A cart wheel's shaft turns in two bearings, which this part carries on the end of a gearbox, inside the wheel's hub.

- Datum: the ring gear's end face, z outward. The ring is 66 mm across, with a recess of 53 mm, 1.8 deep, and six 4.5 mm holes on a radius of 29.6 mm. M4 threads, 5 mm deep, begin at z = −32.8.
- Angular contact bearings 30 × 47 × 9, back to back, at z = 3.5 to 12.5 and 19.5 to 28.5. Their inner rings are clamped over a spacer. A lip seal 35 × 42 × 4 sits between them.
- The shaft has a 46 mm disc up to z = 2.5.
- The hub turns round it with a 68 mm bore; its web is at z = 30.
- Load: 981 N, which wanders between z = −15.3 and 33.7 as the wheel turns, and 720 N along the axis at a radius of 76 mm.
- It warms by up to 60 K. 600 a year.

Steel C45 rather than aluminium: over 60 K an aluminium bore of 47 mm would grow about 0.03 mm more than the bearing rings and let them loose. The part is turned from bar, and both bearing seats are ground in one holding, so that they are in line. A grinding wheel can't reach into a sharp corner: it leaves a radius, and the bearings' own corners clear only 0.3 mm. So each seat has an undercut beside the land, 2 mm wide and 0.2 mm deep, where the wheel runs out. Each ring keeps at least 6.5 mm of ground seat.

A land 7 mm wide and 42 mm in bore parts the seats. The outer rings bear on it from both sides, and the seal is pressed into it. Inward of it the 47 mm bore runs right through, which clears the shaft's disc by 0.5 mm.

The body is 52 mm outside, a wall of 2.5 mm, and 2.3 mm at the undercuts. At the flange, thrust and weight bend it with 720 × 0.076 + 981 × 0.0255 = 80 N m, only 17 MPa; at the inner undercut it is 18 MPa. It ends at z = 28.5, short of the hub's web.

The flange is 66 mm across and 8.2 thick. With the ring's 32.8 mm, a 45 mm screw keeps 4 mm of thread. A pilot 1.5 mm long centres the housing and stays off the recess's floor, so the flange seats.

CAD program (FreeCAD, mm):

```python
"""Bearing housing."""

import math
import FreeCAD as App
import Part
from FreeCAD import Vector

LEAD_IN = 0.5
CLEAR = {2.5: 2.9, 3: 3.4, 4: 4.5, 5: 5.5, 8: 9}
PILOT_PLAY = 0.06
B71906 = (30, 47, 9)
HK0608 = (6, 10, 8)
HK0810 = (8, 12, 10)
SHIM_T = 1
OUTPUT_SHIM_T = 0.5
MOTOR_AT = 3
MOTOR_CAP_L = 10
MOTOR_L = 72
HOUSING_AT = MOTOR_AT + MOTOR_CAP_L
CARRIER_AT = HOUSING_AT + MOTOR_L
FLANGE_T = 5
CARRIER_L = 31
GEAR_FLANGE_T = 4
GEAR_W, OUTPUT_GEAR_W = HK0608[2], HK0810[2]  # the gearbox's planet gears are as wide as their needle bearings
END_PLAY, PLANET_PLAY = 0.5, 0.1  # the second at each face of a planet gear
RING_D = 66
RING_PILOT_D = 53
RING_PILOT_H = 1.5
RING_SCREWS = 6
RING_SCREW_R = 29.6
RING_AT = CARRIER_AT + FLANGE_T + CARRIER_L + GEAR_FLANGE_T
DISC_T = 4.5
CHEEK_T = 3.5
OUTPUT_DISC_T = 4.5
CAGE_WINDOW = (24, OUTPUT_GEAR_W + 2 * (PLANET_PLAY + OUTPUT_SHIM_T))
CAGE_L = CHEEK_T + CAGE_WINDOW[1]
STAGE_1_AT = RING_AT + RING_PILOT_H + END_PLAY
DISC_AT = STAGE_1_AT + GEAR_W + PLANET_PLAY + SHIM_T
OUTPUT_AT = DISC_AT + DISC_T + END_PLAY + CAGE_L
NOSE_AT = OUTPUT_AT + END_PLAY + RING_PILOT_H
SHOULDER_D, SHOULDER_H = 35, 1
BEARING_GAP = 7
SEAL = (SHOULDER_D, 42, 4)
BEARINGS_AT = (first := OUTPUT_AT + OUTPUT_DISC_T + SHOULDER_H, first + B71906[2] + BEARING_GAP)
WEB_AT = BEARINGS_AT[1] + B71906[2]
NOSE_D, NOSE_FLANGE_T, NOSE_L = 52, 8.2, WEB_AT - NOSE_AT
UNDERCUT_D, UNDERCUT_W = B71906[1] + 0.4, 2  # in each bearing seat, beside the land, where the grinding wheel runs out
NOSE_OUTLINE = [(B71906[1], -RING_PILOT_H, LEAD_IN), (RING_PILOT_D - PILOT_PLAY, -RING_PILOT_H, LEAD_IN), (RING_PILOT_D - PILOT_PLAY, 0), (RING_D, 0), (RING_D, NOSE_FLANGE_T, LEAD_IN), (NOSE_D, NOSE_FLANGE_T),
                (NOSE_D, NOSE_L, LEAD_IN), (B71906[1], NOSE_L, LEAD_IN), (B71906[1], NOSE_L - B71906[2] + UNDERCUT_W), (UNDERCUT_D, NOSE_L - B71906[2] + UNDERCUT_W), (UNDERCUT_D, NOSE_L - B71906[2]),
                (SEAL[1], NOSE_L - B71906[2], LEAD_IN), (SEAL[1], NOSE_L - B71906[2] - BEARING_GAP),
                (UNDERCUT_D, NOSE_L - B71906[2] - BEARING_GAP), (UNDERCUT_D, NOSE_L - B71906[2] - BEARING_GAP - UNDERCUT_W), (B71906[1], NOSE_L - B71906[2] - BEARING_GAP - UNDERCUT_W)]


def polar(radius, angle):
    return radius * math.cos(math.radians(angle)), radius * math.sin(math.radians(angle))


def circle_of(radius, count, start=0):
    return [polar(radius, start + k * 360 / count) for k in range(count)]


RING_HOLES = circle_of(RING_SCREW_R, RING_SCREWS)


def corners(outline):
    """The (radius, z) points of an outline, with its chamfers worked in."""
    points = [Vector(p[0] / 2, 0, p[1]) for p in outline]
    result = []
    for k, (point, given) in enumerate(zip(points, outline)):
        neighbours = (points[k - 1], points[(k + 1) % len(points)])
        result += [point + (other - point).normalize() * given[2] for other in neighbours] if len(given) > 2 else [point]
    return result


def half_section(outline):
    points = corners(outline)
    return Part.Face(Part.makePolygon(points + points[:1]))


housing = half_section(NOSE_OUTLINE).revolve(Vector(0, 0, 0), Vector(0, 0, 1), 360)
holes = [Part.makeCylinder(CLEAR[4] / 2, RING_PILOT_H + NOSE_L, Vector(x, y, -RING_PILOT_H)) for x, y in RING_HOLES]
housing = housing.cut(holes)

result = housing
Part.show(result)
```
